- Takes the drive off a small brushless motor at up to 16,800 rpm; 8 mN m at stall.
- Motor shaft: 1.5 mm diameter, smooth, no flat. The pinion's outer end is flush with the shaft's end.
- Mating wheel: steel, 48 teeth, module 0.3, 20°, shift −0.4, axis 8.7 mm away. Its 1 mm face starts 0.1 mm above the pinion's inner end.
- Surroundings: a 5 mm bore, closed 1.8 mm above that inner end.
- At assembly the motor comes in along its axis, with the wheel already in place, so the teeth must find each other blind.
- 20,000 a year, greased for life.

Ten teeth of module 0.3 suit the 8.7 mm centres. At 3.84 mm across the tips, the pinion passes through the 5 mm bore already fixed to its shaft.

It carries 8 mN m / 1.5 mm = 5.3 N, so free-cutting brass is strong enough. It is also easy to hob and runs well against steel.

The shaft has no flat, so the pinion is pressed on: a 1.48 mm bore gives 0.02 mm of interference. The outward tooth shift of 0.4 helps here, leaving 0.5 mm of brass between bore and root.

Length is 1.5 mm. That covers the wheel's 1 mm face with some over at both ends, and stays 0.3 mm below the closed end of the bore. The teeth are chamfered by 0.3 mm at the outer end, which eases them into the waiting wheel but does not line them up. The two sets of teeth overlap by 0.6 mm, so 0.3 mm of flat tooth end can still land on a wheel tooth. The wheel must therefore be turned slowly while the motor comes in under light pressure, until the teeth drop in. A small chamfer in the bore starts it on the shaft.

The model, in build123d:

```python
"""Motor pinion. Its origin is in the outer end, where the teeth are chamfered to enter the mating wheel; +z runs toward the motor."""

import math
from collections import namedtuple
from build123d import *

LEAD_IN = 0.3
SHIFT, BACKLASH, PRESSURE_ANGLE, ROOT_ROUND = 0.4, 0.01, 20, 0.5
Gear = namedtuple("Gear", "module teeth shift backlash", defaults=[BACKLASH])
MOTOR_PINION = Gear(0.3, 10, SHIFT)


def tip_d(gear):
    return gear.module * (gear.teeth + 2 + 2 * gear.shift)


SHAFT_PRESS = 0.02
BREAK = 0.1
SEAT_CHAMFER = 0.2
MOTOR_SHAFT_D = 1.5
MOTOR_PINION_B = 1.5
MOTOR_PINION_BORE = MOTOR_SHAFT_D - SHAFT_PRESS


def polar(radius, angle):
    return Vector(radius * math.cos(angle), radius * math.sin(angle))


def round_edges(builder, d):
    return builder.edges().filter_by(GeomType.CIRCLE).filter_by(lambda e: e.is_closed and math.isclose(e.radius, d / 2))


def teeth_outline(gear):
    """Spur teeth with round roots, one of them on +x."""
    # each involute flank is drawn as one arc through three of its points
    m, z, shift, backlash = gear
    pressure = math.radians(PRESSURE_ANGLE)
    pitch_r, tip_r = m * z / 2, tip_d(gear) / 2
    base_r, root_r = pitch_r * math.cos(pressure), tip_r - 2.25 * m
    flank_r = max(base_r, root_r + ROOT_ROUND * m)
    thickness = m * (math.pi / 2 + 2 * shift * math.tan(pressure)) - backlash

    def half(r):
        roll = math.acos(base_r / r)
        return thickness / (2 * pitch_r) + math.tan(pressure) - pressure - math.tan(roll) + roll

    edges, step = [], 2 * math.pi / z
    for middle in (k * step for k in range(z)):
        for side in (-1, 1):
            edges.append(Edge.make_three_point_arc(*(polar(r, middle + side * half(r)) for r in (flank_r, 0.6 * flank_r + 0.4 * tip_r, tip_r))))
        edges.append(Edge.make_three_point_arc(*(polar(tip_r, middle + k * half(tip_r)) for k in (-1, 0, 1))))
        edges.append(Edge.make_three_point_arc(polar(flank_r, middle + half(flank_r)), polar(root_r, middle + step / 2), polar(flank_r, middle + step - half(flank_r))))
    return Face(Wire(edges))


def flat_wheel(gear, width, bore, edge=SEAT_CHAMFER):
    with BuildPart() as wheel:
        extrude(teeth_outline(gear), amount=width, dir=(0, 0, 1))
        Hole(bore / 2)
        chamfer(round_edges(wheel, bore).sort_by(Axis.Z)[-1], edge)
    return wheel.part


with BuildPart() as pinion:
    add(flat_wheel(MOTOR_PINION, MOTOR_PINION_B, MOTOR_PINION_BORE, BREAK))
    with BuildSketch(Plane.XZ):
        with Locations((tip_d(MOTOR_PINION) / 2 + BREAK, 0)):
            RegularPolygon(LEAD_IN + BREAK, 4)
    revolve(axis=Axis.Z, mode=Mode.SUBTRACT)

result = pinion.part
```
